- Air piston and rack in one: two of them turn the pinion of an indexing table, one for the step and one for the return.
- Datum: the pinion's axis, y rearward. The cylinder's axis passes it at 40 mm.
- Pinion: module 1, 48 teeth, 20°, 50 mm over the tips. 120° needs 50.3 mm of travel.
- Cylinder: 40 mm bore, y −76 to 90, with air at 7 bar behind: 880 N.
- The rack lands on a front plate at y −76, with a tooth gap then level with the pinion's axis.
- A shock absorber, 22 × 45 mm, rides in the rack that makes the step. It starts 15 mm behind the landing face, as a stop screw and its 18 mm boss enter there. Reversing the table moves it to the other rack.
- An overload puts 3,250 N on the teeth.
- Unoiled air, greased teeth.
- 1,200 a year.

Either rack may have to carry the absorber, so both are the same part. It is a round bar of C45, 39.6 mm in diameter and 106 mm long, turned, then flattened and toothed along one side.

The front is bored 22 mm wide and 60 mm deep for the absorber and the 15 mm ahead of it, with a circlip groove to hold it. 3.75 mm of steel remains between this bore and the tooth roots. The rear 46 mm is solid and serves as the piston, with a lip seal near its end.

The flat lies 17 mm from the axis and gives teeth 20.3 mm wide. The overload puts 3,250 / 20.3 = 160 N on each millimetre, so the teeth are hardened. The flat runs from 8.5 to 92 mm, and at both ends of travel the round parts clear the pinion's tips by at least 0.7 mm.

Guide rings near both ends keep steel off the cylinder wall when the teeth push the rack sideways. The landing face is ground to the teeth, because it sets where the step ends.

The part in CadQuery (millimetres):

```python
"""Rack. Hollow end at z = 0, teeth toward +x."""

from math import pi, radians, tan
import cadquery as cq

SIDE = 180
PORT_T = 14
POCKET_Y = PORT_T - SIDE / 2
MODULE = 1
TEETH = 48
PRESSURE_ANGLE = 20
PITCH_R = MODULE * TEETH / 2
PITCH = pi * MODULE
RACK_X = 40
RACK_D = 39.6
RACK_L = 106
RACK_FLAT, RACK_GAPS, RACK_GROOVE = (8.5, 92), range(-20, 5), (32, 99, 3.5)  # groove: diameter, start, width
WEAR_GROOVE_D, WEAR_W, WEAR_AT = 36.9, 4, (2.5, 93)  # grooves for guide rings, ISO 10766
HOME_GAP = -POCKET_Y  # the driving rack lands on the port plate with a tooth gap on the pinion's axis
LEAD_IN = 0.8
ABSORBER_D = 22
ABSORBER_AT = 15
ABSORBER_L = 45
ABSORBER_GROOVE = (23, 1.1)  # DIN 472, 22 x 1


def band(inner, outer, z, width):
    return [(inner, z), (outer, z), (outer, z + width), (inner, z + width)]


def turned(profile, *grooves):
    """Round piece from (diameter, z) corners of its half section, less its grooves."""
    piece = (
        cq.Workplane("XZ")
        .polyline([(d / 2, z) for d, z in profile])
        .close()
        .revolve(360, (0, 0), (0, 1))
    )
    for groove in grooves:
        piece = piece.cut(turned(groove))
    return piece


RACK_PITCH_X, RACK_HOLLOW = RACK_X - PITCH_R, ABSORBER_AT + ABSORBER_L
RACK_OUTSIDE = [(RACK_D - 2 * LEAD_IN, 0), (RACK_D, LEAD_IN), (RACK_D, RACK_L - LEAD_IN), (RACK_D - 2 * LEAD_IN, RACK_L)]
RACK_SEAL_GROOVE = band(RACK_GROOVE[0], RACK_D, *RACK_GROOVE[1:])
RACK_WEAR_GROOVES = [band(WEAR_GROOVE_D, RACK_D, z, WEAR_W) for z in WEAR_AT]
RACK_CLIP_GROOVE = band(ABSORBER_D, ABSORBER_GROOVE[0], ABSORBER_AT - ABSORBER_GROOVE[1], ABSORBER_GROOVE[1])

slope, tip, root = tan(radians(PRESSURE_ANGLE)), RACK_PITCH_X + MODULE, RACK_PITCH_X - 1.25 * MODULE
mouth, floor = (PITCH / 4 + (x - RACK_PITCH_X) * slope for x in (tip, root))

# flat and tooth gaps in one outline, from the hollow end up
outline = [(RACK_D, RACK_FLAT[0]), (tip, RACK_FLAT[0])]
for i in RACK_GAPS:
    z = HOME_GAP + i * PITCH
    outline += [(tip, z - mouth), (root, z - floor), (root, z + floor), (tip, z + mouth)]
outline += [(tip, RACK_FLAT[1]), (RACK_D, RACK_FLAT[1])]
teeth = cq.Workplane("XZ").polyline(outline).close().extrude(RACK_D, both=True)

rack = turned(
    RACK_OUTSIDE + [(0, RACK_L), (0, RACK_HOLLOW), (ABSORBER_D, RACK_HOLLOW), (ABSORBER_D, 0)],
    RACK_SEAL_GROOVE, RACK_CLIP_GROOVE, *RACK_WEAR_GROOVES,
).cut(teeth)

result = rack
```
